In a robot's shoulder, a small pinion sits on a gear motor's shaft. Its free end needs support, so that the tooth load doesn't bend the shaft. Please design the support.

The pinion's axis is the datum. Its 8 mm journal runs in a bought plastic bush, 10 mm outside, with a 15 mm flange. Four hexagon standoffs end in one plane, at ±15 mm toward the large gear and ±26 mm across, with M4 threads. Their positions can be a few tenths out.

A clutch disc 62 mm across turns in the same plane, on the large gear's axis, 47.25 mm from the pinion's axis. The bush takes up to 240 N radially. Slow, intermittent motion, dry, under a cover. We need 80 a year.

The load lies in the plane of the standoffs' ends, so a flat plate is enough. It is laser cut from 3 mm aluminium 5052-H32, and only the bush's seat is reamed, to 10 mm.

The plate measures 42 x 64 mm, which leaves 6 mm outside each screw's centre. An arc of 33 mm radius is cut out round the clutch's axis and gives the disc 2 mm of clearance. More than 9 mm of metal remains between the arc and the bush.

The standoffs can't locate the bush well enough. The screw holes are therefore 5 mm for M4: the plate centres itself on the journal, and is then clamped. The usual 4.5 mm would let it shift only 0.25 mm each way, less than the few tenths that the standoffs can be out. 5 mm gives 0.5 mm each way, and an M4 head still covers the hole. At a modest 1,000 N per screw and a friction of 0.15, the four hold 600 N against the 240 N load.

CAD program (CadQuery, mm):

```python
"""Stay plate. Holds the pinion's bush. It centres itself on the journal, and is then clamped to the stays, the four standoffs.

The origin is on the axis of the clutch and the large gear; the pinion's axis is at x = -47.25.
"""

import cadquery as cq

SCREW_HOLE = 5  # for M4, with 0.5 each way for standoffs that are out of place
PLATE_T = 3  # the plate's thickness
GEAR_M = 1.5
GEAR_TEETH = 46
PINION_TEETH = 17
GEAR_CENTRES = GEAR_M * (GEAR_TEETH + PINION_TEETH) / 2
CLUTCH_D = 62
JOURNAL_D = 8
STAY_HOLES = (30, 52)


def grid(wide, deep, x=0, y=0):
    """Four points on a rectangle about (x, y)."""
    return [(x + i * wide / 2, y + j * deep / 2) for i in (-1, 1) for j in (-1, 1)]


STAYS = grid(*STAY_HOLES, -GEAR_CENTRES)

clutch = cq.Workplane("XY").circle(CLUTCH_D / 2 + 2).extrude(PLATE_T)

plate = (
    cq.Workplane("XY")
    .moveTo(-GEAR_CENTRES, 0)
    .rect(STAY_HOLES[0] + 12, STAY_HOLES[1] + 12)
    .extrude(PLATE_T)
    .cut(clutch)
    .edges("|Z")
    .fillet(4)
    .faces(">Z")
    .workplane(origin=(0, 0, 0))
    .pushPoints([(-GEAR_CENTRES, 0)])
    .hole(JOURNAL_D + 2)
    .pushPoints(STAYS)
    .hole(SCREW_HOLE)
)

result = plate
```
